- Job: plain bearing for an acetal journal in the side frame of a tracked pool cleaner. It wears, and must be changed from the outboard side.
- Datum: the frame's flat seat round the pocket; outboard is plus.
- Pocket: eight-sided, 20.0 mm across flats at the seat, corner radius 2 mm. It narrows 0.6° a side to its inner end at -10 mm, which is open in four of the six places. In the other two, at the drive pinions, a step there leaves only an 18.0 mm hole. The boss round it is 25.8 mm across.
- Journal: 16.0 mm diameter at +2 mm, narrowing 0.6° a side inward.
- In two of the six places a turning shoulder faces the seat at +2 mm and can push inward.
- Load: 170 N radial at peak, 120 rpm.
- Runs wet in chlorinated water with fine sand, 6 to 34 °C.
- 180,000 a year, six per machine.

The bush has to run without grease and be the piece that wears. HDPE runs wet against acetal and is cheap to replace. At 180,000 a year it is injection moulded.

The bush is 11.7 mm long, and the chamfer at its mouth leaves 11.1 mm to bear, so 170 N gives 170 / (16 x 11.1) = 0.96 MPa. The bore is 16.3 mm at +2 mm and tapers with the journal, which keeps 0.3 mm of play along its length before the bush is fitted. The press closes the bore by up to 0.05 mm, and leaves 0.25 mm.

Eight flats stop it turning in the pocket. They are 0.025 mm proud on each side for a light press, with a lead-in at the inner end. A 25.5 mm flange, 1.7 mm thick, sits on the seat and takes the shoulder's thrust with 0.3 mm to spare. Nothing hooks behind the frame, so the bush pulls straight out.

As drawn, the inner end meets the step in the drive pinions' pockets just as the flange meets the seat, with no gap, so a bush moulded long would stand off the seat. The inner end must stop 0.3 mm short, at -9.7 mm, before the mould is made. The pressure is then 170 / (16 x 10.8) = 0.98 MPa.

The model, in CadQuery:

```python
"""Brush bush. A wearing part for the brushes' journals, and the drive pinions' outer bearing; it is changed from outside. Its eight sides key it in the side frame, and its flange takes the thrust.
z runs outboard from the machine's centre plane; the frame's seat, the brief's datum, is at z = 164."""

import math
import cadquery as cq

LOW_DRAFT = 0.6  # on the flats and the bore
FRAME_IN = 154.0
WHEEL_IN = 166.0
JOURNAL_D = 16.0
PLAY = 0.3
BEARING_AF, BEARING_BOSS, BEARING_SEAT = 20.0, 26.0, 164.0


def slope(degrees):
    return math.tan(math.radians(degrees))


def outline(z, inset):
    """The bush's eight-sided plan with rounded corners, at height z, with all edges moved in by inset."""
    corner_radius = (BEARING_AF / 2 - inset) / math.cos(math.pi / 8)
    plan = cq.Sketch().regularPolygon(corner_radius, 8, 22.5).vertices().fillet(2 - inset)
    return plan.moved(cq.Location(cq.Vector(0, 0, z)))


def tapered(start, end, draft, inset):
    """An extrusion that narrows from start to end by the draft."""
    end_inset = inset + abs(end - start) * slope(draft)
    return cq.Workplane("XY").placeSketch(outline(start, inset), outline(end, end_inset)).loft(ruled=True)


def hole(d, start, end, draft):
    """A hole of diameter d at start, which narrows down toward end by the draft."""
    high = start - end
    return cq.Workplane(
        obj=cq.Solid.makeCone(d / 2 - high * slope(draft), d / 2, high, cq.Vector(0, 0, end), cq.Vector(0, 0, 1))
    )


flange = (
    cq.Workplane("XY", origin=(0, 0, BEARING_SEAT))
    .circle((BEARING_BOSS - 0.5) / 2)
    .extrude(WHEEL_IN - PLAY - BEARING_SEAT)
)

result = (
    tapered(BEARING_SEAT, FRAME_IN + 0.6, LOW_DRAFT, -0.025)
    .union(tapered(FRAME_IN + 0.6, FRAME_IN, 40, 0.08))
    .union(flange)
    .cut(hole(JOURNAL_D + PLAY, WHEEL_IN, FRAME_IN, LOW_DRAFT))
    .cut(hole(JOURNAL_D + 1.4, WHEEL_IN - PLAY, WHEEL_IN - PLAY - 0.6, 45))
)
```
